- Takes charging current from a dock's sprung pin at the rear of a robot and passes it to a soldered wire: 19 V, up to 1.5 A.
- Datum: the axis and flat top of a plastic boss inside the rear wall; outward is toward the dock; mm.
- The boss takes a 2.2 mm thread-forming screw.
- The pin presses inward, 4.5 below the boss's top. The robot may stop a few millimetres off, sideways or in height.
- A plastic rib, about 2 wide, stands behind that spot, with its face about 7.2 outward of the boss's axis.
- The slot in the outer wall is 14.2 wide at its foot and narrows to 12.7 just above the boss's top. Nothing may stand out past the wall, 8.1 from the axis.
- Touched daily by the pin; damp air from the mop.
- 300,000 a year, two per robot.

A simple bent strip joins the boss to the outer wall. I stamp it from 0.5 mm brass in a progressive die, which suits 300,000 a year. Brass conducts well, bends without cracking and takes solder. Nickel plating keeps the face from tarnishing in damp air.

The strip is 12 mm wide, which clears the slot by at least 0.3 mm on each side and gives the pin room to land off-centre. Its face hangs from 0.5 mm above the boss's top to 9.5 mm below it, so the pin lands near the middle.

The outer face is 7.9 mm from the boss's axis, just inside the wall. Its back is about 0.2 mm from the rib. The strip tilts as it bends, so its lower end, 0.15 mm from the rib, touches first. That takes about 7 N at the pin's height, and a sprung pin gives only a few, so the strip carries the pin's push by itself and the bend hardly flexes. The rib backs it against harder knocks. The inside bend radius is 1 mm.

A 2.5 mm hole clears the screw, and the strip runs 3.6 mm past its centre. The wire is soldered beside the screw's 4.2 mm head, where 3.9 mm of the strip is free; behind the head there is only 1.5 mm.

The model, in CadQuery:

```python
"""Charging contact."""

import cadquery as cq

SMALL, LARGE = 2.2, 2.9  # thread-forming screws
CLEAR = {SMALL: 2.5, LARGE: 3.2}
CONTACT_WIDTH = 12
CONTACT_THICK = 0.5
CONTACT_TAIL, CONTACT_REACH, CONTACT_DROP, CONTACT_BEND = 3.6, 7.9, 9.5, 1


t, r, y = CONTACT_THICK, CONTACT_BEND, -CONTACT_REACH
contact = (
    cq.Workplane("YZ")
    .moveTo(CONTACT_TAIL, 0)
    .lineTo(CONTACT_TAIL, t)
    .lineTo(y + t + r, t)
    .tangentArcPoint((y, -r), relative=False)
    .lineTo(y, -CONTACT_DROP)
    .lineTo(y + t, -CONTACT_DROP)
    .lineTo(y + t, -r)
    .tangentArcPoint((y + t + r, 0), relative=False)
    .close()
    .extrude(CONTACT_WIDTH / 2, both=True)
    .cut(cq.Workplane("XY").circle(CLEAR[SMALL] / 2).extrude(1, both=True))
)

result = contact
```
